- Joins a robot's forearm tube to the output of its roll drive, and turns with it.
- Datum: the drive's output face; distances run forward along the axis.
- Output: 56 mm across, six M5 threads on a 44 mm circle.
- Ball bearing: 65 mm bore, from 19.6 to 29.6 mm. It is fitted from the rear, as is the seal.
- Lip seal: runs on 70 mm, from 30 to 38 mm.
- Forearm tube: 76 mm bore, starts at 39 mm, with six radial screw holes for M5 at 51 mm.
- A cable tube's 24 mm end is bonded in on the axis.
- Load if the gun strikes something sideways with the arm stretched: 370 N m bending, 56 N m twist.
- Grease behind the seal, solvent mist ahead; 60 a year.

Seal and bearing come on from the rear, so the outside steps up toward the front: 64, 65, 70 and 76 mm. The 70 mm seal land also forms the bearing's shoulder.

A shallow socket centres the hub on the drive's output, and an 8 mm floor takes the six screws and the cable tube. The twist puts 56 / 0.022 / 6 = 420 N on each screw joint, which friction holds. Ahead of the floor the hub is bored to 54 mm. Its thinnest ring, 64 by 54 mm, sees about 29 MPa in that bending. Under the forearm tube the wall is 11 mm, thick enough to tap for M5.

It is turned from 7075-T6 bar for low weight. A lip seal would score bare aluminium, so the hub still needs hard anodising.

The model, in CadQuery:

```python
"""Forearm hub. z runs forward along the axis, and the drive's output face lies at z = 34."""

import cadquery as cq

slip = 0.04  # off the diameter of a pilot
seated = 0.006  # on the journal that holds a bearing's inner ring, k5; outer rings slide in H7 bores
lead = 0.5  # lead-in chamfer
roll_unit_out, roll_unit_face = 56, 26
out_pcd, out_clear, out_screws = 44, 5.5, 6
bearing_bore, bearing_w = 65, 10
seal_d, seal_w = 70, 8
collar_length, collar_seat, collar_float = 72, 8, 0.4
collar_bearing = collar_length - seal_w - collar_float - bearing_w
floor, bore, way, spigot_l, recess = 8, 54, 24, 24, 2
tube_bore, tube_start, tube_screws, screw_in, screw_d = 76, 73, 6, 12, 5
start = collar_seat + roll_unit_face

# Runs in the collar's bearing and seal
rear, end = start - recess, tube_start + spigot_l
journal, land, spigot = (bearing_bore + seated) / 2, seal_d / 2, (tube_bore - slip) / 2
recess_r, rear_r, bore_r, way_r = roll_unit_out / 2, bearing_bore / 2 - 0.5, bore / 2, way / 2

profile = [
    (recess_r, rear + lead),
    (recess_r + lead, rear),
    (rear_r - lead, rear),
    (rear_r, rear + lead),
    (rear_r, collar_bearing - 2),
    (journal, collar_bearing - 1),
    (journal, collar_bearing + bearing_w),
    (land - lead, collar_bearing + bearing_w),
    (land, collar_bearing + bearing_w + lead),
    (land, tube_start),
    (spigot, tube_start),
    (spigot, end - 1),
    (spigot - 1, end),
    (bore_r + lead, end),
    (bore_r, end - lead),
    (bore_r, start + floor),
    (way_r + lead, start + floor),
    (way_r, start + floor - lead),
    (way_r, start + lead),
    (way_r + lead, start),
    (recess_r, start),
]
hub = cq.Workplane("XZ").polyline(profile).close().revolve(360, (0, 0, 0), (0, 1, 0))

reducer_screws = (
    cq.Workplane("XY", origin=(0, 0, start + floor))
    .polarArray(out_pcd / 2, 180 / out_screws, 360, out_screws)
    .circle(out_clear / 2)
    .extrude(-floor)
)
hub = hub.cut(reducer_screws)

tube_screw = (
    cq.Workplane("YZ", origin=(tube_bore / 2, 0, tube_start + screw_in))
    .circle(screw_d / 2)
    .extrude(-((tube_bore - bore) / 2 + 0.3))
)
for k in range(tube_screws):
    hub = hub.cut(tube_screw.rotate((0, 0, 0), (0, 0, 1), 30 + 360 * k / tube_screws))

result = hub
```
